The lid of a waffle maker hangs on two hinge pins by open-bottomed forks. Once the lid is in place, something must close each fork so that the lid cannot lift off.

Measure from the fork's inner side face, on the pin's centre line, at the level of the fork's underside:
- the underside is flat, 13.4 mm outward by 22 mm along the iron; from there outward the housing's side wall stands 2.4 mm below it;
- the pin is 11.8 mm across, its axis 6.6 mm above the underside, and reaches 4.5 mm outward; the fork can drop 0.6 mm on it and shift 0.2 mm forward and 0.5 mm sideways;
- a duct for mains leads, 8 mm wide, opens from 3 to 13 mm outward and must be covered;
- two 2.4 mm pilot holes for 2.9 mm tapping screws lie 8.5 mm outward, 7.5 mm either side of the centre line;
- as the lid opens, the fork turns 100° about the pin and its underside swings forward, past the round rim of the lower baking plate. At the pin's height the rim is 14.4 mm in front of the pin's axis at the inner side face, and curves away outward.

Allow for a 50 N pull straight up on the lid, 25 N on each pin. The place is warm and gets batter drips. Each product has two, so 200,000 are needed a year.

A flat plate closes both the fork and the duct. I press it in phenolic, which stands the warmth, insulates beside the leads and needs no coating against drips.

It is 13 mm wide, to the duct's outer edge and 0.4 mm short of the side wall, and 22 mm long like the fork's underside. The pin presses on it to one side of the screw line, by 8.5 mm at most. At 3 mm thick, with the holes taken off its length, that gives 25 × 8.5 × 6 / (14.8 × 3²) ≈ 10 MPa, a small part of what phenolic bears.

The two screw holes are 3.4 mm at the outer face and widen slightly toward the seat, so they leave the core easily. The corners are rounded to 3 mm, and the sides taper away from the seating face, where the mould parts. As the lid opens, the corners pass the lower plate's rim with about 0.7 mm to spare while the fork is centred on its pin. That is too little: the fork's play can take 0.6 mm of it, and the plate, 103.5 mm in radius, grows by 103.5 × 0.000022 × 180 ≈ 0.4 mm as it heats. The corners must be rounded to 5 mm instead, which leaves about 1.3 mm. The part is symmetrical about the pin's centre line, so one shape serves at either end of the hinge.

The model, in OpenSCAD:

```openscad
/*
Hinge cap. It shuts a fork and its duct from below.

The origin is on the seating face, midway between the screw holes,
8.5 mm outward of the fork's inner side face; x runs outward, z up.
*/

$fn = 96;

POD_X = 34;
END_PLAY = 0.5;
KNUCKLE_L = 22;
CAP_W = 13;
CAP_T = 3;
CAP_SCREW = [43, 7.5];
TAPPING_CLEAR = 3.4;
SIDES = [1, -1];

KNUCKLE_X = POD_X + END_PLAY;

CORNER_R = 3;
CAP_DRAFT = 3;
HOLE_DRAFT = 2;
EPS = 0.01;

// The plate narrows downward from its top face at z = 0
module cap() {
    translate([KNUCKLE_X + CAP_W / 2 - CAP_SCREW[0], 0, -CAP_T])
        hull()
            for (i = SIDES, k = SIDES)
                translate([i * (CAP_W / 2 - CORNER_R), k * (KNUCKLE_L / 2 - CORNER_R), 0])
                    cylinder(h = CAP_T, r1 = CORNER_R - CAP_T * tan(CAP_DRAFT), r2 = CORNER_R);
}

// Cored screw holes, widening upward
module holes() {
    for (k = SIDES)
        translate([0, k * CAP_SCREW[1], -CAP_T - EPS])
            cylinder(
                h = CAP_T + 2 * EPS,
                r1 = TAPPING_CLEAR / 2 - EPS * tan(HOLE_DRAFT),
                r2 = TAPPING_CLEAR / 2 + (CAP_T + EPS) * tan(HOLE_DRAFT)
            );
}

difference() {
    cap();
    holes();
}
```
